- A see-through side pane that keeps hands away from moving robot arms, above the side frame. One on each side: 600 a year.
- Datum: y rearward from the machine's front guard, z from the bench.
- Lower edge: held between the aluminium frame and a trim bar, in a rebate 5 mm wide that starts at z = 606. The frame ends at z = 626. M4 screws cross the rebate at (y, z) = (63.5, 616) and (423.5, 616).
- Front edge: the front guard, also reaching z = 870, is glued on at y = 0. A corner block inside has an M4 thread at (14, 650).
- Rear: the housing's end cover starts at y = 500.
- Load: a 50 N push at the top edge.
- Room temperature varies by 17 K. The pane should stand wiping with 70% ethanol.

People need to watch the run, so this is clear tinted acrylic, 5 mm thick to fill the rebate. It is a plain rectangle, 499 x 263.5 mm, cut by laser.

Above the frame the pane stands free for 244 mm. If the front guard gave no help, a 50 N push at the top would cause 50 x 244 / (499 x 5² / 6) = 6 MPa at the frame's edge, and acrylic breaks at about ten times that.

Acrylic grows more than aluminium. Between the two lower screws that is 360 x 47e-6 x 17 = 0.3 mm. The three holes are 5.5 mm for M4, which leaves 0.75 mm round each screw, so the screws do not strain the pane. It also stops 0.5 mm above the rebate's floor and 1 mm before the end cover.

One demand is missed. Ethanol can craze acrylic, so these panes may only be cleaned with mild detergent.

CAD program (build123d, mm):

```python
"""Upper guard."""

from build123d import *

RIGHT = Vector(1, 0, 0)
LEFT = -RIGHT
CUT = Mode.SUBTRACT
FLOAT_HOLE = 5.5
GUARD_T = 5
TOP = 870
HOUSE_Y = 500
REBATE_Z = 606
TRIM_SCREWS = [(63.5, 616), (423.5, 616)]
LUG_Y = 14
CORNER_Z = 650


def aim(point, normal, x_dir=None):
    return Plane(origin=point, x_dir=x_dir, z_dir=normal).location


def on_x(x, points):
    return [(x, y, z) for y, z in points]


def prism(plane, outline, amount, radius=0, mode=Mode.ADD):
    with BuildSketch(plane) as sketch:
        Polygon(*outline, align=None)
        if radius:
            fillet(sketch.vertices(), radius)
    extrude(sketch.sketch, amount, dir=plane.z_dir, mode=mode)


def corners(us, vs):
    return [(us[0], vs[0]), (us[1], vs[0]), (us[1], vs[1]), (us[0], vs[1])]


def drill(d, depth, normal, points):
    with Locations(*[aim(p, normal) for p in points]):
        Cylinder(d / 2, depth, align=(Align.CENTER, Align.CENTER, Align.MAX), mode=CUT)


with BuildPart() as p:
    prism(Plane.YZ, corners((0, HOUSE_Y - 1), (REBATE_Z + 0.5, TOP)), GUARD_T)
    drill(FLOAT_HOLE, GUARD_T, LEFT, on_x(0, TRIM_SCREWS + [(LUG_Y, CORNER_Z)]))

result = p.part
```
